Two of these, on one diagonal, hold the brackets and aluminium frame of a small servo motor together, so 40,000 are needed a year. Measured from the seat under the head, 62 mm of parts with 3.4 mm holes must be clamped; beyond them is a 5 mm aluminium flange tapped M3 right through, whose far face must stay clear, and the head must fit a notch of 3.06 mm radius, 4.3 mm deep. The pair must carry 54 N of thrust and, by friction at an 18 mm radius, 0.95 N m, while the frame warms by about 60 K.

Friction sets the least clamp: 950 / (0.15 x 18) = 352 N, or 176 N a screw, plus 27 N of thrust. Heat adds more than that. Aluminium outgrows steel by 11e-6 x 60 x 62 = 0.04 mm, which can add up to 140 MPa to the tightening stress. The screw is 23MnB4, hardened to class 10.9, so it can be tightened well above the least clamp.

It is 66.5 mm long, which puts 4.5 mm into the flange and stops 0.5 mm short of the far face. The shank is slim, so that the M3 thread can be rolled on wire of the same size, and a slim shank also stretches more. It is 2.62 mm thick, because an M3 thread to 6g has a pitch diameter of 2.58 to 2.655 mm, and on a 2.7 mm shank would come out oversize. Only the last 10 mm is threaded. The 5.6 mm pan head fits the notch and has a cross recess, so it is driven from the end. Heading suits the quantity and wastes almost no steel. A 0.2 mm radius joins the head to the shank, because a sharp corner there is where a hard screw under tension is likeliest to crack. At the seat the radius is 2.62 + 2 x 0.2 = 3.02 mm across, for which the 3.4 mm hole has room.

The part in build123d (millimetres):

```python
"""Tie screw. A through bolt with a pan head and a rolled M3 thread, longer than any stock screw."""

from build123d import *

M2, M3 = 2, 3
TIE_L = 66.5
TIE_SHANK_D = 2.62  # within the pitch diameter of M3 6g, so that the thread can be rolled on it
TIE_THREAD_L = 10
TAPPING_D = 2.2
UNDERCUT = 0.2


def section(points, radii=()):
    """A half section (r, z) to revolve; radii: (point, radius) for its rounded corners."""
    with BuildSketch(Plane.XZ) as s:
        with BuildLine():
            Polyline(*points, close=True)
        make_face()
        for point, radius in radii:
            fillet(s.vertices().sort_by_distance((*point, 0))[0], radius)
    return s.sketch


PAN_HEADS = {M2: (4, 1.6), TAPPING_D: (4.2, 1.8), M3: (5.6, 2.4)}  # ISO 7045 and ISO 7049: across, high
TIE_HEAD = [(TIE_SHANK_D / 2, 0), (PAN_HEADS[M3][0] / 2, 0), (PAN_HEADS[M3][0] / 2, PAN_HEADS[M3][1]), (0, PAN_HEADS[M3][1])]
TIE_HEAD_R, CROSS, CROSS_DEPTH = 0.9, (3, 0.7), 1.4
TIE_ROOT_R = 0.2  # under the head, against cracks


def cross_recess():
    with BuildSketch(Plane.XY.offset(PAN_HEADS[M3][1])) as s:
        with PolarLocations(0, 2, angular_range=180):
            Rectangle(*CROSS)
    return s.sketch


thread = [(0, -TIE_L), (M3 / 2 - UNDERCUT, -TIE_L), (M3 / 2, UNDERCUT - TIE_L), (M3 / 2, TIE_THREAD_L - TIE_L), (TIE_SHANK_D / 2, TIE_THREAD_L - TIE_L)]
with BuildPart() as p:
    revolve(section(thread + TIE_HEAD, [(TIE_HEAD[2], TIE_HEAD_R), (TIE_HEAD[0], TIE_ROOT_R)]), Axis.Z)
    extrude(cross_recess(), amount=-CROSS_DEPTH, mode=Mode.SUBTRACT)

result = p.part
```
